Design the left top beam of a welded machine frame, along which one end of a spray gantry travels. From the front face, the beam sits on a 100 mm square post from 0 to 100 mm, and their corner shows, so it must be closed and flush. Cross tubes of 100 mm square, level with the beam, meet its outer flank at 50 and 850 mm, and a bracket supports it from below at 805 to 850 mm. Everything behind that hangs free, to 1,950 mm, where a 3 mm cap is welded on and closes the tube. A guide rail unit stands on top on two feet with M6 screws at 393, 415, 1,915 and 1,937 mm, in pairs 17 mm to each side of a line that lies 5 mm from the beam's middle, toward the machine's centre. The rear foot presses down with up to 250 N. The rail has to run parallel to one on another beam 1.7 m away. Sixty frames a year, in wet paint mist.

Stiffness decides this beam. The rear foot stands 1,076 mm beyond the last support, with 800 mm between the supports. A 100 × 100 × 2.5 tube (I about 1.5 million mm⁴) sinks 250 × 1,076² × 1,876 / (3 × 210,000 × 1.5 million) = 0.6 mm there, at a stress of only 9 MPa.

S235 tube is sawn to 1,950 mm. Its outer size matches the post and the cross tubes, so all faces weld flush. The front end is cut at 45° to meet the post in a mitre, which leaves no open end in the corner.

The screws come where no hand reaches inside, so eight 9 mm holes in the top wall take M6 rivet nuts. They are drilled after welding, from one jig across both beams, because welding would pull earlier holes out of line. Powder coating protects it with the frame.

The model, in CadQuery:

```python
"""Left beam."""

import cadquery as cq

RIVET_NUT = {4: (6, 10), 5: (7, 12), 6: (9, 14)}  # hole and length, reduced head
TUBE, TUBE_R = 100, 5
BEAM_WALL = 2.5
OPENING = 1600
BEAM_L = 1950
X_IN = OPENING / 2
INNER_POST_X = X_IN + TUBE / 2
Y_FOOT_SCREWS = ((103, 125), 17)
MODULE_X = 845
Y_MIDDLE = 1165
Y_PROFILE_L = 1294


def pm(a):
    return (-a, a)


def bar(size, r):
    """A square bar with rounded edges, from the origin along y."""
    return (
        cq.Workplane("XY")
        .box(size, BEAM_L, size, centered=(True, False, True))
        .edges("|Y")
        .fillet(r)
    )


def foot_screws(side):
    """Where the feet of a Y module are bolted to its beam."""
    along, across = Y_FOOT_SCREWS
    return [
        (side * MODULE_X + x, Y_MIDDLE + end * (Y_PROFILE_L / 2 + u))
        for x in pm(across)
        for end in (-1, 1)
        for u in along
    ]


def top_beam(side):
    """Its holes are drilled after welding, from one jig across both beams."""
    tube = bar(TUBE, TUBE_R).cut(bar(TUBE - 2 * BEAM_WALL, TUBE_R - BEAM_WALL))
    mitre = (
        cq.Workplane("YZ")
        .polyline([(-TUBE / 2, TUBE), (-TUBE / 2, -TUBE), (1.5 * TUBE, -TUBE)])
        .close()
        .extrude(TUBE, both=True)
    )
    return (
        tube.cut(mitre)
        .faces(">Z")
        .workplane(origin=(0, 0, TUBE / 2))
        .pushPoints([(x - side * INNER_POST_X, y) for x, y in foot_screws(side)])
        .hole(RIVET_NUT[6][0], BEAM_WALL)
    )


result = top_beam(-1)
```
